This pinion makes the last and hardest-loaded mesh in a steering servo's gearbox. It turns freely on a fixed, hardened 2 mm pin (h6) at about 120 rpm, in grease, inside a sealed case.

Datum: its lower end, Z upward.
- It drives a hardened wheel of 42 teeth, module 0.4, 20 degrees, shift -0.5, on 11 mm centres, whose teeth lie from Z = -0.3 to 3.1 mm.
- It is driven by a steel wheel fixed on it for good, from Z = 3.6 to 5.6 mm. That wheel passes over the 42-tooth one and mustn't touch it.
- End faces to run against: another gear at Z = -0.05 and a bush at Z = 5.7.

At stall it passes 0.33 N m, with 119 N at the teeth. The ratio wanted is about 3.2. We need 60,000 a year.

Centres of 11 mm at module 0.4 leave 13 teeth. Without shift so few would be undercut, so they get +0.5, which also thickens their roots. About 2.95 mm of tooth is in mesh: 119 / (2.95 x 0.4 x 0.35) = 290 MPa. That, with the rubbing, calls for case-hardened 16MnCr5, turned and hobbed.

The length is 5.6 mm between the two end faces. The teeth run the whole way, but for the top 2 mm they are turned down to 5.4 mm diameter. There they press into a toothed socket in the wheel, so the torque passes through tooth flanks and not through friction alone. The step at Z = 3.6 seats the wheel clear of the one below.

The bore is 2.03 mm, which gives grease 0.03 mm on the pin and leaves 1.28 mm of steel under the roots. The lower tips have a 0.15 mm lead-in, since this gear is dropped into mesh.

The part in FreeCAD (millimetres):

```python
"""Third pinion."""

from math import acos, cos, pi, radians, sin, tan
import FreeCAD as App
import Part
from FreeCAD import Vector

FLOOR_UNDER_Z = 26.8


class Gear:
    def __init__(self, module, teeth, shift, play):
        self.module = module
        self.teeth = teeth
        self.shift = shift
        self.play = play


PRESSURE_ANGLE, PINION_PLAY = 20, 0.05
THIRD_PINION = Gear(0.4, 13, 0.5, PINION_PLAY)


def backlash(gear):
    return gear.module * gear.play


def tip_r(gear):
    return gear.module * (gear.teeth / 2 + 1 + gear.shift)


def root_r(gear):
    return tip_r(gear) - 2.25 * gear.module


def stub_r(gear):
    """A pinion's teeth are turned down to this radius where they enter their wheel."""
    return round(root_r(gear) + gear.module, 2)


END_PLAY = 0.1
BREAK = 0.1
TOOTH_LEAD = 0.15
BORE_D = 2.03
BUSH_L = 1.8
FIRST_L = 3.4
THIRD_FACE, GEARS_TOP_Z = 2, 37.7
DECK_BUSH_Z = FLOOR_UNDER_Z
FIRST_Z = DECK_BUSH_Z + BUSH_L + END_PLAY / 2
THIRD_Z = FIRST_Z + FIRST_L + END_PLAY / 2
THIRD_L = GEARS_TOP_Z - THIRD_Z


def polar(r, angle):
    return Vector(r * cos(angle), r * sin(angle), 0)


def section(points):
    """A closed outline of (radius, z) points."""
    corners = [Vector(r, 0, z) for r, z in points]
    return Part.Face(Part.makePolygon(corners + corners[:1]))


def half_tooth(gear, r):
    """Half the angle that an involute tooth fills at radius r."""
    alpha = radians(PRESSURE_ANGLE)
    roll = acos(min(1, gear.module * gear.teeth / 2 * cos(alpha) / r))
    thickness = pi / 2 + 2 * gear.shift * tan(alpha) - backlash(gear) / gear.module
    return thickness / gear.teeth + tan(alpha) - alpha - tan(roll) + roll


def teeth(gear):
    """Involute teeth, the first on +X. They run just past the tips, which the turned blank sets."""
    root, tip = root_r(gear), tip_r(gear) + 0.02
    start = max(root, gear.module * gear.teeth / 2 * cos(radians(PRESSURE_ANGLE)))
    pitch = 2 * pi / gear.teeth
    foot = half_tooth(gear, start)
    edges = []
    for i in range(gear.teeth):
        mid = i * pitch
        flanks = [[polar(r, mid + side * half_tooth(gear, r)) for r in (start, (start + tip) / 2, tip)] for side in (-1, 1)]
        edges += [
            Part.LineSegment(polar(root, mid - foot), flanks[0][0]).toShape(),
            Part.Arc(*flanks[0]).toShape(),
            Part.LineSegment(flanks[0][-1], flanks[1][-1]).toShape(),
            Part.Arc(*reversed(flanks[1])).toShape(),
            Part.LineSegment(flanks[1][0], polar(root, mid + foot)).toShape(),
            Part.Arc(polar(root, mid + foot), polar(root, mid + pitch / 2), polar(root, mid + pitch - foot)).toShape(),
        ]
    return Part.Face(Part.Wire(edges))


def pinion_blank(gear, length, stub, stub_on_top):
    """Turned outline of a pinion: full teeth with a lead-in, and a stub of that length for the wheel."""
    bore, tip, neck = BORE_D / 2, tip_r(gear), stub_r(gear)
    points = [(bore, BREAK), (bore + BREAK, 0), (neck - 0.2, 0), (neck, 0.2), (neck, stub), (tip, stub),
              (tip, length - TOOTH_LEAD), (tip - TOOTH_LEAD, length), (bore + BREAK, length), (bore, length - BREAK)]
    return [(r, length - z) for r, z in points] if stub_on_top else points


gear = THIRD_PINION
length = THIRD_L
stub = THIRD_FACE
stub_on_top = True

blank = section(pinion_blank(gear, length, stub, stub_on_top)).revolve(Vector(0, 0, 0), Vector(0, 0, 1), 360)
# The blank's seam lies in a gap, so that it splits no tooth
blank.rotate(Vector(0, 0, 0), Vector(0, 0, 1), 180 / gear.teeth)

result = blank.common(teeth(gear).extrude(Vector(0, 0, length)))
Part.show(result)
```
